This circuit board carries three Hall sensors over the end windings of a scooter hub motor and joins them to the motor cable. Positions are from the motor axis, with the middle sensor at 0°.

- Sensors: centred at 45 mm radius, at -40°, 0° and 40°. Each has three legs, 0.4 mm square, in a row along the tangent at 2.35 mm pitch.
- The legs reach 2.3 mm past the board's front face. At least 1 mm must show behind for soldering.
- Cable: five stranded wires, about 0.5 mm over the bare strands, soldered from behind.
- Three SOT-23 parts sit on the front, between the left and middle sensors.
- Free space: 37 to 54 mm radius, within 60° either side of the middle sensor.
- Surroundings: -20 to 100 °C, vibration; tied down with cable ties.
- 100,000 a year, at low cost.

The legs limit the thickness: 2.3 mm of reach less a 1 mm stub leaves 1.3 mm. I take 1.0 mm FR-4, which gives 1.3 mm stubs.

A rectangle holding all nine leg holes would reach in to about 32 mm radius, so the outline is an arc, 67 mm long and 18.3 mm high. Both long edges have a 49.5 mm radius, offset by 6.6 mm. Identical edges let copies nest in the panel with only the router's cut between them, which matters at this price. The straight ends give the panel tabs a place, and the inner corners are clipped.

Leg holes are 0.8 mm, over a leg diagonal of 0.57 mm. Five 0.7 mm holes take the wires, at 44.2 mm radius: two in the left span, either side of the SOT-23 parts, and three in the right. The arc is turned 1.3° relative to the sensors. At the tightest place, the left sensor's outer leg, 0.9 mm of laminate remains between hole and inner edge.

CAD program (FreeCAD, mm):

```python
"""Board. Origin on the motor axis; the sensors stand on the upper face."""

import math

import FreeCAD as App
import Part
from FreeCAD import Vector

LENGTH = 67
HEIGHT = 18.3
STRIP = 6.6  # width at the middle
R_EDGE = 49.5
THICK = 1.0
AXIS_HEIGHT = 48.5  # motor axis above the board's lowest point
SKEW = -1.3  # the board runs further past the right sensor than past the left
R_SENSOR = 45
SENSOR_PITCH = 40  # three of 27 stator slots: 600 = -120 electrical degrees with 15 pole pairs
SENSOR_ANGLES = (-SENSOR_PITCH, 0, SENSOR_PITCH)
HOLE_PITCH = 2.35
LEG_HOLE = 0.8
R_WIRE = 44.2
WIRE_ANGLES = (-31.5, -8.5, 9.5, 20, 30.5)  # outputs A, B and C, ground, +5 V
WIRE_HOLE = 0.7  # for 26 AWG stranded wire
LEGS = (-1, 0, 1)  # supply, ground, output


def place(radius, angle, x=0):
    """A place on the board, with x along the arc and y toward the motor axis."""
    a = math.radians(angle + SKEW)
    return (
        x * math.cos(a) + radius * math.sin(a),
        x * math.sin(a) - radius * math.cos(a),
    )


def drill(diameter, point):
    x, y = point
    return Part.makeCylinder(diameter / 2, THICK + 2, Vector(x, y, -1))


lower_edge = Part.makeCylinder(R_EDGE, THICK, Vector(0, R_EDGE - AXIS_HEIGHT, 0))
upper_edge = lower_edge.translated(Vector(0, STRIP, 0))

# the blank reaches below the board, where the lower edge trims it
blank = Part.makeBox(
    LENGTH, 2 * HEIGHT, THICK, Vector(-LENGTH / 2, -AXIS_HEIGHT - HEIGHT, 0)
)
board = blank.common(lower_edge).cut(upper_edge)

holes = [
    drill(LEG_HOLE, place(R_SENSOR, angle, leg * HOLE_PITCH))
    for angle in SENSOR_ANGLES
    for leg in LEGS
]
holes += [drill(WIRE_HOLE, place(R_WIRE, angle)) for angle in WIRE_ANGLES]
board = board.cut(holes)

result = board
Part.show(result)
```
